Design the rear half of a toy robot's torso, 100,000 a year. Datum: middle of the shoulder axis; x left, y up, z forward; mm.

The front half meets it at z = 0, 108 wide, y = 25 to −56.5. Four 2.6 screws enter from behind into its 5.2 bosses, which end at z = 17: (±42, −34), (±26, 17.5).

Trapped between the halves: a 22 neck at x = 0, z = −3, with a 23 O-ring at y = 19.4 that rubs in its seat and a 26 flange below; gear-case noses, 16.4, on y = 0 beyond x = ±50.5; case pegs, 4, at x = ±19, y = 0 and −44; grooved cable bushes, 7.5, at (±54, −44); a pelvis 39 wide, through the floor back to z = −16, with ledges that take a 1.6 floor between them.

It carries a circuit board (rear face z = −25.6; 2.2 screws at x = ±14, y = −41.5 and 7.5), an M8 socket with 7.3 flats at (25, −20), and a 25 × 37 × 7 cell with its connector (plug and socket, 10.2 × 20.1 × 5.2 when joined; the socket hangs on leads from the board), under a 1.5 door with captive screws at (−6, −39.8) and (−6, 7.7).

Nearly everything in the torso is laid into this half, so I make it an open tray that draws along z: injection moulded ABS, 1.8 mm thick, with its seats open at the seam. The floor, which goes between the pelvis's ledges, and the bay's walls are 1.6 mm, and the door's seat is 1.3 mm.

The cell needs depth behind the board. A flat pad, 67 × 58 mm at its face, stands out to z = −42.5, and a bay 9.5 mm deep is sunk into it. Cell (7), door (1.5) and 1 mm of squeezed foam fill that depth. Ledges keep the cell off its connector.

The screws run down tubes 7.4 mm across that nest 0.8 mm over the front half's bosses. The first nest locates, the second is a slot that points at it, and the others have 0.4 mm more play, because the two halves shrink unlike.

Cavity and core shut against each other on the tall edges of the pelvis opening, so these lean 3.5 degrees. The waist, pad and bay are rounded inside with 0.9 mm. The charging hole has flats, so its nut can be tightened.

CAD program (FreeCAD, mm):

```python
"""Back."""

import math
import FreeCAD as App
import Part
from FreeCAD import Vector

SHOULDER_Z = 288.5
HEAD_Y = 3
WALL, CASE_WALL = 1.6, 1.2
SHELL_FILLET = 0.9
DRAFT, RIB_DRAFT, SHUT_DRAFT = 1, 0.75, 3.5  # the last on a tall edge where the mould's halves shut
PLAY = 0.1  # a side, where a piece is trapped
CLEAR = 2.8
WELL, TUBE, WELL_FLOOR, NEST = 5.3, 7.4, 2, 0.8
PATTERN_PLAY = 0.4  # more room at all screws of a pattern but the one that locates, since two mouldings shrink unlike between them
SMALL_PILOT, SMALL_DEEP, SMALL_BOSS, SMALL_CLEAR = 1.8, 6, 4.6, 2.4
NECK_D = 22
ORING_Z = SHOULDER_Z + 19.4
TORSO = ((25, -52.5, 52.5, 38, 31, 3.6), (-5, -54, 54, 40, 36.5, 3.6), (-20, -54, 54, 40, 38, 3.4), (-87, -51.5, 51.5, 40, 38.5, 3))
BACK = tuple((*row[:5], 5.5) for row in TORSO)  # the back is squarer
TORSO_ENDS, TORSO_WALL = ((15, "flat"), (52, "round")), 1.8
WAIST = -56.5
BACK_STRAP = [(29, 30, 0), (28.5, 21.5, 1), (35, 21.5, 1), (36, 30, 0)]
CABLE_Y = -44
CABLE_X = 54
CABLE_D = 3.5
BUSH_D = 5.5
BUSH_FLANGE = 7.5
BUSH_START = 1.2
BUSH_WAIST = (2.2, 5)
TORSO_SCREWS = [(-42, -34, 17), (42, -34, 17), (-26, 17.5, 17), (26, 17.5, 17)]
PACK, PACK_DEEP = (-34, 34, -47, 12), 42.5  # the flat pad on the back
BAY, BAY_DEEP, DOOR = (-25.5, 13.5, -36, 4), 9.5, (-27.5, 15.5, -44, 10.5)
DOOR_T, DOOR_SCREWS = 1.5, [(-6, -39.8), (-6, 7.7)]
CAPTIVE, KEEPER = (10, 5.7, 1.5), (4, 1.7, 0.5)  # a door screw's length, its waist's length and diameter; the washer that keeps it in the door
CELL = (25, 37, 7)
CELL_X = -12.5
COUPLER = (10.2, 13.7, 5.2)
COUPLER_AT = (7.9, -15)
JACK = (25, -20)
JACK_D = 8
JACK_FLATS = 7.3
MAIN_BOARD_Y = -17
MAIN_BOARD_Z = -25.6
MAIN_BOARD_HOLES = [(x, y) for x in (-14, 14) for y in (-24.5, 24.5)]
MOTOR_FLATS = 15.1
MOTOR_ROOM = MOTOR_FLATS / 2 + PLAY
CASE_X = 29
CASE_NOSE_D = 16.4
CASE_PEGS = [(0, 0), (0, -44)]
CASE_PEG = 4
PIVOT_Y = -7
PELVIS_HALF = 19.5
PELVIS_DEEP = 23
FAR = 60  # beyond any shell


def lean(length, draft):
    return abs(length) * math.tan(math.radians(draft))


def outline(points, z=0, inset=0):
    """A closed wire through corners (x, y, radius), moved in by inset."""
    spots = [Vector(p[0], p[1], z) for p in points]
    turn = math.copysign(1, sum(a.cross(b).z for a, b in zip(spots, spots[1:] + spots[:1])))
    corners = []
    for k, p in enumerate(points):
        a = (spots[k] - spots[k - 1]).normalize()
        b = (spots[(k + 1) % len(spots)] - spots[k]).normalize()
        spot = spots[k] + Vector(0, 0, turn).cross(a + b) * (inset / (1 + a.dot(b)))
        r = max(p[2] - inset * turn * math.copysign(1, a.cross(b).z), 0.1) if len(p) > 2 and p[2] else 0
        if r:
            reach = r * math.tan(a.getAngle(b) / 2)
            middle = spot + (b - a).normalize() * (math.hypot(r, reach) - r)
            corners.append((spot - a * reach, middle, spot + b * reach))
        else:
            corners.append((spot,))
    edges = []
    for here, after in zip(corners, corners[1:] + corners[:1]):
        if len(here) == 3:
            edges.append(Part.Arc(*here).toShape())
        edges.append(Part.LineSegment(here[-1], after[0]).toShape())
    return Part.Wire(edges)


def prism(points, z0, z1, draft=DRAFT, inset=0):
    """An outline drawn from z0 to z1. It narrows on the way by its draft, or widens if that is negative."""
    return Part.makeLoft([outline(points, z0, inset), outline(points, z1, inset + lean(z1 - z0, draft))], True, True)


def oblong(x0, x1, y0, y1, r=0):
    return [(x0, y0, r), (x1, y0, r), (x1, y1, r), (x0, y1, r)]


def slab(x0, x1, y0, y1, z0, z1, draft=DRAFT, r=0, inset=0):
    return prism(oblong(x0, x1, y0, y1, r), z0, z1, draft, inset)


def eased(solid, way, r):
    """With the edges of its top (1) or bottom (-1) face rounded."""
    face = max(solid.Faces, key=lambda f: way * f.CenterOfMass.z)
    return solid.makeFillet(r, face.Edges)


def rod(d, z0, z1, at=(0, 0), draft=RIB_DRAFT):
    """A round boss or pin, d across at z0."""
    start, way, high = Vector(at[0], at[1], z0), Vector(0, 0, z1 - z0), abs(z1 - z0)
    if draft:
        return Part.makeCone(d / 2, d / 2 - lean(high, draft), high, start, way)
    return Part.makeCylinder(d / 2, high, start, way)


def shaft(d, a, b):
    """A cylinder between two points."""
    way = Vector(*b) - Vector(*a)
    return Part.makeCylinder(d / 2, way.Length, Vector(*a), way)


def turned(profile, x, y):
    """A profile of (radius, height, corner radius) turned about an axis that leaves the body along x."""
    way = math.copysign(1, x)
    solid = Part.Face(outline(profile)).revolve(Vector(0, 0, 0), Vector(0, 1, 0), 360)
    # the seam of the round faces points up, away from the half that stays
    turn = App.Rotation(Vector(0, 0, 1), Vector(way, 0, 0), Vector(0, way, 0), "XYZ")
    solid.Placement = App.Placement(Vector(x, y, 0), turn)
    return solid


def spline(points, start, end):
    """A cubic curve through points at even parameters, with its derivatives at both ends."""
    last = len(points) - 1
    poles = [points[0] + start * (1 / 3), *points[1:-1], points[-1] - end * (1 / 3)]
    for _ in range(40):  # each round brings the poles at least twice as close
        for k in range(1, last):
            a, c = 1 / 4 if k == 1 else 1 / 6, 1 / 4 if k == last - 1 else 1 / 6
            poles[k] = (points[k] - poles[k - 1] * a - poles[k + 1] * c) * (1 / (1 - a - c))
    curve = Part.BSplineCurve()
    curve.buildFromPolesMultsKnots([points[0], *poles, points[-1]], [4, *[1] * (last - 1), 4], [float(k) for k in range(last + 1)], False, 3)
    return curve.toShape()


def hull_section(row, slope, fall):
    """The outline across the back at height y, from just past the seam. n is 2 for an ellipse and 6 for nearly a square; it leans in from the seam, and fall drafts an end."""
    y, x0, x1, back, _, n = row
    x, half, base = (x0 + x1) / 2, (x1 - x0) / 2, 0.5
    high = -back - base
    tilt = min(slope * abs(high), 0.6 * half)
    fine = []
    for k in range(241):
        t = k * math.pi / 240
        rise = math.sin(t) ** (2 / n) if 0 < k < 240 else 0
        fine.append(Vector(x + (half - tilt * rise) * math.copysign(abs(math.cos(t)) ** (2 / n), math.cos(t)), y, base + high * rise))
    run = [0]
    for a, b in zip(fine, fine[1:]):
        run.append(run[-1] + (b - a).Length)
    points, i = [fine[0]], 0
    for k in range(1, 14):
        s = run[-1] * k / 14
        while run[i + 1] <= s:
            i += 1
        points.append(fine[i] + (fine[i + 1] - fine[i]) * ((s - run[i]) / (run[i + 1] - run[i])))
    points.append(fine[-1])
    start, end = (Vector(-tilt, 0, sign * high).normalize() * (run[-1] / 14) for sign in (1, -1))
    seam = Part.LineSegment(Vector(x1, y, base), Vector(x0, y, base)).toShape()
    return Part.Wire([seam, spline(points, start, end)]).rotated(Vector(0, y, 0), Vector(1, 0, 0), -fall)


def closed_end(row, depth, how):
    """Rows that close an end over depth: "flat" with an edge of that radius, or "round" as seen from the front."""
    y, x0, x1, back, front, n = row
    x, rows = (x0 + x1) / 2, []
    for f in (0.12, 0.2, 0.3, 0.4, 0.5, 0.6, 0.7, 0.8, 0.87, 0.93, 0.97, 1):
        wide, deep, edge = (1, 1, abs(depth) * (1 - f)) if how == "flat" else (f, 1 - 0.53 * (1 - f), 0)
        rows.append((y + depth * (1 - math.sqrt(1 - f * f)), x + (x0 - x) * wide + edge, x + (x1 - x) * wide - edge, back * deep - edge, front * deep - edge, n))
    return rows


def evened(rows, count):
    """Rows at even steps, on curves that pass through the given ones without overshooting."""
    steps = [math.hypot(b[0] - a[0], max(abs(v - u) for u, v in zip(a[1:5], b[1:5]))) for a, b in zip(rows, rows[1:])]
    rates = [[(v - u) / h for u, v in zip(a, b)] for a, b, h in zip(rows, rows[1:], steps)]
    slopes = [rates[0], *([2 * p * q / (p + q) if p * q > 0 else 0 for p, q in zip(a, b)] for a, b in zip(rates, rates[1:])), rates[-1]]
    out = []
    for i in range(count):
        s, k = i * sum(steps) / (count - 1), 0
        while k < len(steps) - 1 and s > steps[k]:
            s, k = s - steps[k], k + 1
        t, h = s / steps[k], steps[k]
        out.append([(1 + 2 * t) * (1 - t) ** 2 * a + t * (1 - t) ** 2 * h * p + t * t * (3 - 2 * t) * b + t * t * (t - 1) * h * q
                    for a, b, p, q in zip(rows[k], rows[k + 1], slopes[k], slopes[k + 1])])
    return out


def hull(rows, inset, ends):
    """A smooth half body lofted down through rows. It runs out a little past the seam."""
    def slope(among, k, i):
        a, b = among[max(k - 1, 0)], among[min(k + 1, len(among) - 1)]
        return (b[i] - a[i]) / (b[0] - a[0])

    rows = [(r[0], *(r[i] + inset * math.hypot(1, slope(rows, k, i)) * (1 if i == 1 else -1) for i in range(1, 5)), r[5]) for k, r in enumerate(rows)]
    for way, (depth, how) in zip((-1, 1), ends):
        first, *rest = rows[::-way]
        first = (first[0] + way * inset, *first[1:])
        rows = (closed_end(first, way * max(depth - inset, 1), how) + rest)[::-way]
    rows = evened(rows, 30)
    steep = [min(math.hypot(1, max(abs(slope(rows, k, 1)), abs(slope(rows, k, 2)))), 4) for k in range(len(rows))]
    high, low = rows[0][0], rows[-1][0]
    falls = [RIB_DRAFT * (r[0] - low) / (high - low) for r in rows]  # only the flat top is drafted
    return Part.makeLoft([hull_section(r, lean(s, 1.5), fall) for r, s, fall in zip(rows, steep, falls)], True, False, False, 8)


def screw_posts(spots):
    """Screws go in from -z: through a tube in this half, which nests over a boss in the other at (x, y, z)."""
    return [rod(TUBE, z + NEST, -FAR, (x, y), -RIB_DRAFT) for x, y, z in spots]


def nest(play, slot=False):
    """A tube's socket for its boss; or a slot along x."""
    if not slot:
        return Part.makeCylinder((WELL + play) / 2, 1)
    a, r = play / 2, WELL / 2
    wire = Part.Wire([
        Part.LineSegment(Vector(-a, -r, 0), Vector(a, -r, 0)).toShape(),
        Part.Arc(Vector(a, -r, 0), Vector(a + r, 0, 0), Vector(a, r, 0)).toShape(),
        Part.LineSegment(Vector(a, r, 0), Vector(-a, r, 0)).toShape(),
        Part.Arc(Vector(-a, r, 0), Vector(-a - r, 0, 0), Vector(-a, -r, 0)).toShape(),
    ])
    return Part.Face(wire).extrude(Vector(0, 0, 1))


def screw_holes(spots):
    """The first nest locates; the next is a slot that points at it, and the others are free."""
    holes = []
    for n, (x, y, z) in enumerate(spots):
        play = PATTERN_PLAY * (n > 0)
        holes += [rod(WELL, z - WELL_FLOOR, -FAR, (x, y), -RIB_DRAFT),
                  rod(CLEAR + play, z + 0.1, z - 3, (x, y), 0),
                  nest(play, n == 1).translated(Vector(x, y, z))]
    return holes


def rib(x0, x1, y0, y1):
    """A rib that runs from the seam into the shell."""
    return slab(min(x0, x1), max(x0, x1), y0, y1, 0, -FAR, -RIB_DRAFT)


def notch(x0, x1, y0, y1, deep, draft=RIB_DRAFT):
    """A window that opens from the seam. More draft widens its mouth."""
    return slab(x0, x1, y0, y1, 0.5, -deep, draft, inset=lean(deep + 0.5, RIB_DRAFT) - lean(deep + 0.5, draft))


def cable_boss(x, y, root=6.2):
    """The boss where a cable leaves along x."""
    return turned([(0, -6), (root, -6), (5, 0, 1.2), (0, 0)], x, y)


def cable_seat(x, y):
    """Grooves for the bush's two flanges, with a rib between them for its waist."""
    near, far = BUSH_WAIST
    flange, waist, cable = (d / 2 + PLAY for d in (BUSH_FLANGE, BUSH_D, CABLE_D))
    return turned([(0, -7), (flange, -7), (flange, PLAY - far), (waist, 2 * PLAY - far), (waist, -near - 2 * PLAY), (flange, -near - PLAY),
                   (flange, PLAY - BUSH_START), (cable, 2 * PLAY - BUSH_START), (cable, 1), (0, 1)], x, y)


def torso_fittings():
    ring, lid = ORING_Z - SHOULDER_Z, CASE_X - MOTOR_ROOM - CASE_WALL - 0.3
    cradles = [rib(s * (lid - 1.3), s * lid, y - 4.3, y + 4.3) for s in (-1, 1) for _, y in CASE_PEGS]
    return [*screw_posts(TORSO_SCREWS), rib(-18, 18, ring - 1.25, ring + 1.25), *cradles]


def neck_seat():
    r = NECK_D / 2 + 2 * PLAY
    return [shaft(2 * r, (0, 17, -HEAD_Y), (0, 30, -HEAD_Y)), notch(-r - 0.05, r + 0.05, 17, 30, HEAD_Y)]


def torso_holes():
    return [*screw_holes(TORSO_SCREWS), *neck_seat(),
            notch(-PELVIS_HALF - 0.3, PELVIS_HALF + 0.3, WAIST - 2, WAIST + 3, PELVIS_DEEP + PIVOT_Y + PLAY, SHUT_DRAFT),
            *(shaft(CASE_PEG + 2 * PLAY, (x, y, 0), (x + 6, y, 0)) for x in (-22, 16) for _, y in CASE_PEGS),
            *(shaft(CASE_NOSE_D + 3 * PLAY, (x, 0, 0), (x + 12, 0, 0)) for x in (-FAR, 48)),
            *(cable_seat(s * CABLE_X, CABLE_Y) for s in (-1, 1))]


def back_body(inset=0):
    below = slab(-80, 80, -120, WAIST + min(inset, WALL), 1, -FAR, -RIB_DRAFT)
    body = hull(BACK, inset, TORSO_ENDS).cut(below).Solids[0]
    pack = slab(*PACK, -28, inset - PACK_DEEP, 8, 6, inset - 1.5)
    if inset:  # the room is rounded along the waist and in the pack
        waist_face = min(body.Faces, key=lambda f: f.CenterOfMass.y)
        edges = sorted(waist_face.Edges, key=lambda e: e.CenterOfMass.z)[:-1]
        body, pack = body.makeFillet(SHELL_FILLET, edges), eased(pack, -1, SHELL_FILLET)
    return body.fuse(pack)


board = [(x, y + MAIN_BOARD_Y) for x, y in MAIN_BOARD_HOLES]
floor, top, (x, y), (long, waist, _) = BAY_DEEP - PACK_DEEP, DOOR_T + 1.5 - PACK_DEEP, COUPLER_AT, CAPTIVE
ledges = [*(slab(CELL_X + a - 0.7, CELL_X + a + 0.7, BAY[2] + CELL[1] + 1, BAY[3] + 2, top, floor + 1, -DRAFT) for a in (-9, 9)),
          slab(CELL_X + CELL[0] / 2 + 0.8, x - COUPLER[0] / 2 - 0.5, y - 10, y + 6, top, floor + 1, -DRAFT),  # between cell and socket
          *(slab(x - COUPLER[0] / 2 - 1, BAY[1] + 2, y - b - 1.2, y - b, floor - CELL[2] + COUPLER[2], floor + 1, -DRAFT) for b in (-3, 8))]  # under the socket
fittings = [*torso_fittings(), slab(*BAY, floor + WALL, -FAR, -DRAFT, 1, -WALL), slab(*DOOR, DOOR_T + 1.3 - PACK_DEEP, -FAR, -DRAFT, 3, -1.2),
            *(rod(SMALL_BOSS, MAIN_BOARD_Z, -FAR, b, -RIB_DRAFT) for b in board), *(rod(SMALL_BOSS + 1, long + 2 - PACK_DEEP, -FAR, d, -RIB_DRAFT) for d in DOOR_SCREWS)]

bosses = [cable_boss(s * CABLE_X, CABLE_Y) for s in (-1, 1)]
proud = hull(BACK, -0.9, TORSO_ENDS)
straps = [proud.common(prism([(s * a, b, r) for a, b, r in BACK_STRAP], 1, -FAR, RIB_DRAFT, -lean(1, RIB_DRAFT))) for s in (-1, 1)]
block = Part.makeBox(100, 62, 20, Vector(-50, -40, 0.25))  # the tubes are carved from it where they reach past the seam
back = back_body().fuse([*bosses, *straps, block])

# all above the seam goes with the room, and the fittings stay
above = Part.makeBox(400, 400, FAR, Vector(-200, -200, 0))
room = back_body(TORSO_WALL).fuse(above)
back = back.cut(room.cut(fittings))

back = back.cut(torso_holes())
jack_flats = slab(JACK[0] - JACK_FLATS / 2 - PLAY, JACK[0] + JACK_FLATS / 2 + PLAY, -FAR, FAR, 0, -FAR, 0)
back = back.cut([
    eased(slab(*BAY, floor, -FAR, -DRAFT, 1), 1, SHELL_FILLET).cut(ledges),
    slab(*DOOR, DOOR_T - PACK_DEEP, -FAR, -DRAFT, 3),
    slab(x - COUPLER[0] / 2 - 1.5, BAY[1] - 0.4, BAY[2] + 0.4, BAY[2] + COUPLER[2] + 1.4, floor + 3, floor - 1, 0, 1),  # the socket comes through here
    rod(JACK_D + 2 * PLAY, -36, -FAR, JACK, 0).common(jack_flats),
])
back = back.cut([rod(SMALL_PILOT, MAIN_BOARD_Z + 1, MAIN_BOARD_Z - SMALL_DEEP, b) for b in board])
for d, end in ((KEEPER[0] + 0.4, DOOR_T + KEEPER[2] + PLAY), (SMALL_CLEAR + 0.3, waist)):  # room for a door screw's washer and waist
    back = back.cut([rod(d, -PACK_DEEP, end - PACK_DEEP, at) for at in DOOR_SCREWS])
back = back.cut([rod(SMALL_PILOT, waist - 1 - PACK_DEEP, long + 0.7 - PACK_DEEP, at) for at in DOOR_SCREWS])

result = back.removeSplitter()
Part.show(result)
```
